This shell joins a wearer's inner socket to the wrist of a below-elbow prosthetic arm, and houses the battery. Measured back from the centre of its front end, a metal collar 46.5 mm in diameter enters 15 mm and bears on the end with a 53 mm flange; its release lever sweeps 35° at 6 mm. A battery of 52 x 31 x 19 mm is centred at 47.5 mm, under a door 42 mm wide, turned 28° about the axis, with M3 screws at 6 and 87 mm. The inner socket slides in from the elbow until its closed end is at 79 mm. Four 4 mm binding posts hold it at 103.5 mm, through bosses that taper from 14 to 9 mm over 2.5 mm. Two of the posts also hold a leather strap, 11 mm wide and 1.5 mm thick, on the outside of the shell. Two electrode leads cross from limb to battery. The shell carries 880 N of push and 310 N of pull, in rain and sweat. We need 300 a year, each to a different cast.

No two casts agree, so a mould never pays. I sinter the shell in PA12 with a 2.7 mm wall and lacquer it.

The front 15 mm stays a solid ring, bored to 47 mm so that adhesive has 0.25 mm round the collar. The bond covers about 2,000 mm², so a 310 N pull is 0.15 MPa. The push bears on the ring's end: 880 / 438 = 2 MPa. A slot lets the lever sweep.

Three ribs, 6 mm wide, stand against the inner socket's closed end and take its push. Channels with 45° flanks, open towards the elbow, let its bosses slide in.

Sweat must not reach the battery, so a 1.6 mm bulkhead closes the bay. It has two 8 mm holes for soft bungs round the leads, and two 3 mm drains open on the limb's side. The battery lies on a 2 mm shelf. Round its 55.5 x 32 mm window runs a ledge, 2.7 mm wide, for a gasket under the door.

The model, in CadQuery:

```python
"""Outer socket. X runs along the arm towards the hand, Z out of the arm's back; the centre of the front end lies at X = -91."""

import math
import cadquery as cq

COLLAR_D = 53
SOCKET_FRONT = -91
COLLAR_BODY = 46.5
COLLAR_BACK = -106
LATCH_Z = (-100.5, -93.5)
LATCH_TURN = 35
LEVER_ANGLE = -33
LEVER_Z = sum(LATCH_Z) / 2
SOCKET_ROWS = [(-316, -41, 41, -32, 51.5, 2.1), (-270, -41, 41, -32, 51.5, 2.1), (-235, -39, 39, -31, 50, 2.05), (-196, -36, 36, -28, 44, 2), (-170, -33, 33, -26.5, 39, 2),
               (-140, -30, 30, -26.3, 33, 2), (-110, -27, 27, -26.3, 28, 2), (SOCKET_FRONT, -26.3, 26.3, -26.3, 26.3, 2)]
LINER_ROWS = [(-316, -38, 38, -29, 48.5, 2.1), (-270, -38, 38, -29, 48.5, 2.1), (-235, -36, 36, -28, 47, 2.05), (-196, -33, 33, -25, 41, 2), (-170, -32.4, 32.4, -24.6, 40, 2)]
SOCKET_WALL = 2.7
LINER_DOME = 22
TRIM_ROLL = -17
SOCKET_TRIM = [(-199, 48), (-202, 35), (-212, 26), (-240, 20.5), (-288, 15), (-301, 3), (-285, -14), (-262, -28), (-254, -50)]
STRAP_X, STRAP_CENTRE, STRAP_R, STRAP_W, STRAP_T, STRAP_LAP, STRAP_SCREWS = -194.5, 8, 36.8, 11, 1.5, 9, (-15, -66)
BRIM_D = 4
BRIM_HEAD = 10.5
BRIM_SEAT = 32.8
BRIM_BOSS_D, BRIM_BOSS_H, BRIM_BOSS_TOP = 9, 2.5, BRIM_SEAT + 1.5
BRIM_SCREWS, DOME_RIBS, DOME_RIB = (*STRAP_SCREWS, 157, 190), (35, 175, 315), ((-186, -171), 6, (14, 45))  # the ribs take a push on the liner's end
DOOR_ROLL = 28
DOOR_X = (-188, -82)
DOOR_W = 42
STRIP_T = 2
DOOR_SCREWS, INSERT_Z = [(LEVER_Z, 28.1), (-178, 41.4)], 37.9
WINDOW = (55.5, 32)
LEDGE_Z = 22.4
GASKET_W = 2.5
BULKHEAD_X = (-169.6, -168)
BUNG_D = 8
BUNG_L = 3
BUNGS = [(18, 19), (-20, 4)]
DRAIN_D, DRAIN_ROLLS, TIE_BRIDGE = 3, (105, 140), ((-110.5, -108.1), 17.5)
BATTERY = (52, 31, 19)
BATTERY_X = -138.5
SHELF_Z = -17
PANEL_SLOPE = 9


def radial(x, angle, z=STRAP_CENTRE):
    """A place on the arm's axis whose Z points outwards at an angle from +Y, and whose X runs along the arm."""
    return cq.Location((x, 0, z), (angle - 90, 0, 0))


DOOR = cq.Location((0, 0, 0), (DOOR_ROLL, 0, 0))
LEDGE = DOOR * cq.Location((BATTERY_X, 0, LEDGE_Z), (0, PANEL_SLOPE, 0))
BUNG_SEATS = [DOOR * cq.Location((BULKHEAD_X[1] - BUNG_L, *p), (0, 90, 0)) for p in BUNGS]
BRIM_AXES = [radial(STRAP_X, a) for a in BRIM_SCREWS]


def outline(x, y0, y1, z0, z1, n, mid):
    """The outline across X at x: y0 to y1 wide at height mid, z0 to z1 high. n: 2 an ellipse, 3 full, 6 nearly square."""
    y, half, edges = (y0 + y1) / 2, (y1 - y0) / 2, []
    for high in (z1 - mid, z0 - mid):
        turns = [k * math.pi / 400 for k in range(401)]
        rise = [abs(math.sin(t)) ** (2 / n) if 0 < k < 400 else 0 for k, t in enumerate(turns)]
        fine = [cq.Vector(x, y + half * math.copysign(abs(math.cos(t)) ** (2 / n), math.cos(t)), mid + high * r) for t, r in zip(turns, rise)]
        run = [0]
        for a, b in zip(fine, fine[1:]):
            run.append(run[-1] + (b - a).Length)
        points = [fine[0]]
        for k in range(1, 12):
            s = run[-1] * k / 12
            i = sum(r <= s for r in run) - 1
            points.append(fine[i] + (fine[i + 1] - fine[i]) * ((s - run[i]) / (run[i + 1] - run[i])))
        points.append(fine[-1])
        ways = [cq.Vector(0, 0, way * high).normalized() * (run[-1] / 12) for way in (1, -1)]
        edges.append(cq.Edge.makeSpline(points, tangents=ways, parameters=list(range(13)), scale=False))
    return cq.Wire.assembleEdges(edges)


def even(rows):
    """Rows at even steps, on curves that pass through the given ones and never overshoot them: a loft through uneven sections bulges."""
    steps = [math.hypot(b[0] - a[0], max(abs(v - u) for u, v in zip(a[1:5], b[1:5]))) for a, b in zip(rows, rows[1:])]
    rates = [[(v - u) / h for u, v in zip(a, b)] for a, b, h in zip(rows, rows[1:], steps)]
    slopes = [rates[0], *([2 * p * q / (p + q) if p * q > 0 else 0 for p, q in zip(a, b)] for a, b in zip(rates, rates[1:])), rates[-1]]
    out, count = [], min(max(round(sum(steps) / 15), 20), 40)
    for i in range(count):
        s, k = i * sum(steps) / (count - 1), 0
        while k < len(steps) - 1 and s > steps[k]:
            s, k = s - steps[k], k + 1
        t, h = s / steps[k], steps[k]
        out.append([(1 + 2 * t) * (1 - t) ** 2 * a + t * (1 - t) ** 2 * h * p + t * t * (3 - 2 * t) * b + t * t * (t - 1) * h * q
                    for a, b, p, q in zip(rows[k], rows[k + 1], slopes[k], slopes[k + 1])])
    return out


def body(rows, wall=0.0, dome=0):
    """A smooth solid along X through rows (x, y0, y1, z0, z1, n); dome closes its far end over that depth. With wall: the room inside, which runs past the open ends."""
    rows = [(*r, (r[3] + r[4]) / 2) for r in rows]
    if wall:
        near = [(rows[max(k - 1, 0)], rows[min(k + 1, len(rows) - 1)]) for k in range(len(rows))]
        rows = [(r[0], *(r[i] + wall * math.hypot(1, (b[i] - a[i]) / (b[0] - a[0])) * (1 if i % 2 else -1) for i in range(1, 5)), *r[5:]) for r, (a, b) in zip(rows, near)]
        rows = [(rows[0][0] - 1, *rows[0][1:]), *rows[1:-1], (rows[-1][0] + 1, *rows[-1][1:])]
    if dome:
        x, y0, y1, z0, z1, n, mid = rows.pop()
        for f in (1, 0.99, 0.97, 0.93, 0.87, 0.8, 0.7, 0.6, 0.5, 0.4, 0.3, 0.2, 0.12):
            rows.append((x - dome * (1 - math.sqrt(1 - f * f)), y0 * f, y1 * f, mid + (z0 - mid) * f, mid + (z1 - mid) * f, n, mid))
    return cq.Workplane(obj=cq.Solid.makeLoft([outline(*r) for r in even(rows)]))


def block(xs, ys, zs, place=cq.Location()):
    """A box between limits; a single number is a width about the middle."""
    spans = [sorted(s) if isinstance(s, tuple) else (-s / 2, s / 2) for s in (xs, ys, zs)]
    middle = cq.Location(tuple((a + b) / 2 for a, b in spans))
    return cq.Workplane(cq.Plane(place * middle)).box(*(b - a for a, b in spans))


def rod(place, d, length):
    """A cylinder along a place's Z."""
    return cq.Workplane(cq.Plane(place)).circle(d / 2).extrude(length)


def rounded(size, radius, height, over=0, place=cq.Location()):
    """A rounded rectangular block, wider all round by a margin."""
    sketch = cq.Sketch().rect(size[0] + 2 * over, size[1] + 2 * over).vertices().fillet(radius + over)
    return cq.Workplane(cq.Plane(place)).placeSketch(sketch).extrude(height)


def beyond_trim(line):
    """What lies on the elbow's side of a trim line."""
    return (
        cq.Workplane(cq.Plane(cq.Location((0, 0, STRAP_CENTRE), (TRIM_ROLL, 0, 0))))
        .spline(line)
        .lineTo(-330, line[-1][1])
        .lineTo(-330, line[0][1])
        .close()
        .extrude(60, both=True)
    )


def side_panel(thickness, roll):
    """The socket grown by a thickness within the door's outline, with a nose that thins out over the collar."""
    (back, front), root, clear = DOOR_X, SOCKET_FRONT + 0.2, COLLAR_D / 2 + 0.2
    crown = SOCKET_ROWS[-1][2] + thickness
    nose = (
        cq.Workplane("XZ")
        .polyline([(root, clear), (root, crown), (front, clear + 0.9), (front, clear)])
        .close()
        .revolve(360, (0, 0, 0), (1, 0, 0))
    )
    return (
        body(SOCKET_ROWS, -thickness)
        .intersect(block((back - 1, root), 120, 120))
        .union(nose)
        .cut(cq.Workplane("YZ", origin=(SOCKET_FRONT, 0, 0)).circle(clear).extrude(1))
        .intersect(rounded((front - back, DOOR_W), 9, 60, place=cq.Location((0, 0, 0), (roll, 0, 0)) * cq.Location(((back + front) / 2, 0, 0))))
    )


# the room inside
room = (
    body(SOCKET_ROWS, SOCKET_WALL)
    .cut(block((COLLAR_BACK, 0), 80, 80))
    .cut(block(BULKHEAD_X, 120, 120))
)
for seat in BUNG_SEATS:
    room = room.cut(rod(seat, BUNG_D + 2.4, BUNG_L))
room = (
    room.cut(rounded(WINDOW, 2, 20, GASKET_W + 1.6, LEDGE * cq.Location((0, 0, -2))))
    .cut(block((BULKHEAD_X[1], BATTERY_X + BATTERY[0] / 2), 80, (SHELF_Z - 2, SHELF_Z), DOOR))  # battery shelf
    .cut(block(TIE_BRIDGE[0], (TIE_BRIDGE[1], 40), 12, DOOR).cut(block(TIE_BRIDGE[0], (TIE_BRIDGE[1] + 2.5, 40), 4, DOOR)))
    .cut(rod(DOOR * cq.Location((DOOR_SCREWS[1][0], 0, INSERT_Z - 4.8)), 8.4, 12))
)
liner = body(LINER_ROWS, dome=LINER_DOME).translate((0.05, 0, 0))
for a in DOME_RIBS:
    room = room.cut(block(*DOME_RIB, radial(0, a)).cut(liner))

socket = (
    body(SOCKET_ROWS)
    .union(side_panel(STRIP_T, 180 - DOOR_ROLL))
    .cut(room)
    .cut(cq.Workplane("YZ", origin=(COLLAR_BACK - 0.2, 0, 0)).circle(COLLAR_BODY / 2 + 0.25).extrude(20))
)

# strap seat and screw bosses
strap_seat = (
    cq.Workplane("XY", origin=(STRAP_X, 0, STRAP_CENTRE))
    .moveTo(0, STRAP_R - 1.25)
    .rect(STRAP_W, 2.5)
    .revolve(STRAP_SCREWS[0] - STRAP_SCREWS[1] + 2 * STRAP_LAP, (0, 0, 0), (1, 0, 0))
    .rotate((0, 0, STRAP_CENTRE), (1, 0, STRAP_CENTRE), STRAP_SCREWS[1] - STRAP_LAP)
)
socket = socket.union(strap_seat)
for axis in BRIM_AXES[2:]:
    socket = socket.union(rod(axis * cq.Location((0, 0, STRAP_R + STRAP_T)), BRIM_HEAD + 1, -4))

# slots for the brim's bosses
slot_w = BRIM_BOSS_D + 2 * BRIM_BOSS_H + 0.4
for axis in BRIM_AXES:
    socket = socket.cut(
        cq.Workplane(cq.Plane(axis * cq.Location((-15, 0, BRIM_BOSS_TOP + 0.05 - BRIM_BOSS_H))))
        .slot2D(30 + slot_w, slot_w)
        .extrude(BRIM_BOSS_H, taper=45)
    )

socket = socket.cut(beyond_trim(SOCKET_TRIM))
for axis in BRIM_AXES:
    socket = socket.cut(rod(axis * cq.Location((0, 0, BRIM_SEAT - 3)), BRIM_D + 0.1, 14))

# window, bungs and drains
socket = socket.cut(rounded(WINDOW, 2, 20, GASKET_W + 0.2, LEDGE)).cut(rounded(WINDOW, 2, -2, 0, LEDGE))
for seat in BUNG_SEATS:
    socket = socket.cut(rod(seat, BUNG_D, BUNG_L))
for roll in DRAIN_ROLLS:
    drain = cq.Location((BULKHEAD_X[0] - DRAIN_D / 2 - 0.1, 0, STRAP_CENTRE), (roll, 0, 0)) * cq.Location((0, 0, 25))
    socket = socket.cut(rod(drain, DRAIN_D, 15))

# lever slot and door screws
socket = socket.cut(
    cq.Workplane(cq.Plane(radial(LEVER_Z, LEVER_ANGLE + LATCH_TURN / 2, 0)))
    .slot2D(23, 6.5, 90)
    .extrude(COLLAR_D)
)
for (x, z), d in zip(DOOR_SCREWS, (3.4, 4)):
    socket = socket.cut(rod(DOOR * cq.Location((x, 0, z)), d, -11))

result = socket
```
